The main plate carries the gear movement of a rubber hardness gauge, built on the bench and fitted from the front. Positions (x right, y up) are in mm from the dial axis.

- Case: 53 mm H8 recess; M2 tapped holes on radius 23 at 135°, 225°, 315°.
- A 2 mm pin at (0, -23) stands in the case. The movement enters turned 6° clockwise, swings back into the rack, and must stop against this pin.
- Jewels, 2 mm outside, 1 mm thick: (0, 0), (0, 10.35), (-5.23, -8.93), within 0.04 mm.
- Bridge pillars, 2.5 mm ends: (-11, 1.2), (11, 0).
- Hairspring stud, 2 mm: (10.6, 10.6).
- During fitting, a peg from the front at (-5.23, -13.93) holds a wheel.
- The dial's back is 4.3 mm in front of the plate's seat; screw heads are 1.6 mm high.
- Pivot loads stay under 8 N.
- 8,000 a year.

This part is a flat pattern of holes whose spacing sets how the gears mesh. It is stamped from C260 brass sheet. The seats for jewels, pillars and stud are then reamed in a jig, because punching alone would not hold 0.04 mm.

At 1.5 mm the plate takes the whole jewel and grips the pillars over 1.5 mm. Under the dial, 4.3 - 1.5 - 1.6 = 1.2 mm stays free above the screw heads.

The disc is 52.92 mm across. That centres it in the recess and still lets it turn while the gears go into mesh.

The hole for the case's pin is 4.5 mm wide and centred 1.25 mm to the right, so its left wall meets the pin when the plate stands straight. Turned 6°, the plate moves 23 x sin 6° = 2.4 mm there, and the hole allows 2.5 mm.

The screw holes are 2.4 mm, so the pin and not the screws decides the angle.

CAD program (FreeCAD, mm):

```python
"""Main plate."""

import math

import FreeCAD as App
import Part
from FreeCAD import Vector

PRESS = 0.02
SCREW_HOLE = 2.4
PIN_D = 2
JEWEL_D = 2
JEWEL_SEAT = JEWEL_D - PRESS
MODULE = 0.3
SHIFT = 0.4  # the pinions are shifted out, the wheels in
RACK_PINION_TEETH, WHEEL_TEETH, CENTRE_TEETH = 14, 58, 11
RACK_D = 6.5
RACK_LINE, RACK_EASE = RACK_D / 2 - MODULE, 0.06  # the pinion stands off by RACK_EASE, and the hairspring takes up the play
MESH = MODULE * (WHEEL_TEETH + CENTRE_TEETH) / 2
RACK_PINION_R = MODULE * RACK_PINION_TEETH / 2
TRAIN_ANGLE = math.degrees(math.acos((RACK_LINE + RACK_EASE + SHIFT * MODULE + RACK_PINION_R) / MESH))
RACK_PINION_AT = (-MESH * math.cos(math.radians(TRAIN_ANGLE)), -MESH * math.sin(math.radians(TRAIN_ANGLE)))
CENTRE, TAKE_UP_AT = (0, 0), (0, MESH)
ARBORS = [CENTRE, TAKE_UP_AT, RACK_PINION_AT]
WHEEL_HOLE_R = 5
RECESS_D = 53
LUG_R = 23
COVER_ANGLES = (45, 135, 225, 315)
PLATE_ANGLES = COVER_ANGLES[1:]
HAIR_T = 0.1
HAIR_PITCH = 0.6
HAIR_HALF_TURNS = 14
HAIR_HOOK_R = 0.3
HAIR_START, HAIR_INNER_LEG, HAIR_OUTER_LEG = 1.2, 0.7, 5.2
HAIR_RADII = [HAIR_START + HAIR_INNER_LEG + HAIR_HOOK_R + HAIR_PITCH * (i + 0.5) / 2 for i in range(HAIR_HALF_TURNS)]
HAIR_END = (HAIR_RADII[-1] + HAIR_PITCH / 4 + HAIR_HOOK_R + HAIR_OUTER_LEG, -2 * HAIR_HOOK_R)
STUD_D = 2.6
STUD_HOLE = 2
STUD_TIP_D = 1.6
STUD_AT = (TAKE_UP_AT[0] + HAIR_END[0] - STUD_D / 2, TAKE_UP_AT[1] + HAIR_END[1] + (HAIR_T + STUD_TIP_D) / 2)
PLATE_D = RECESS_D - 0.08
PLATE_T = 1.5
PILLARS = [(-11, 1.2), (11, 0)]
PILLAR_HOLE = 2.5
SWING_HOLE = 4.5
SWING_HOLE_AT = ((SWING_HOLE - PIN_D) / 2, -LUG_R)
PEG_HOLE_AT = (RACK_PINION_AT[0], RACK_PINION_AT[1] - WHEEL_HOLE_R)  # while the movement is fitted, a peg through the rack pinion's wheel keeps the hairspring wound
PLATE_SEATS = [(at, JEWEL_SEAT) for at in ARBORS] + [(at, PILLAR_HOLE) for at in PILLARS] + [(STUD_AT, STUD_HOLE), (SWING_HOLE_AT, SWING_HOLE)]


def polar(r, angle):
    return (r * math.cos(math.radians(angle)), r * math.sin(math.radians(angle)))


def lugs(angles):
    return [polar(LUG_R, a) for a in angles]


plate = Part.makeCylinder(PLATE_D / 2, PLATE_T)
holes = [(at, SCREW_HOLE) for at in lugs(PLATE_ANGLES) + [PEG_HOLE_AT]] + PLATE_SEATS
for (x, y), d in holes:
    plate = plate.cut(Part.makeCylinder(d / 2, PLATE_T + 2, Vector(x, y, -1)))

result = plate
Part.show(result)
```
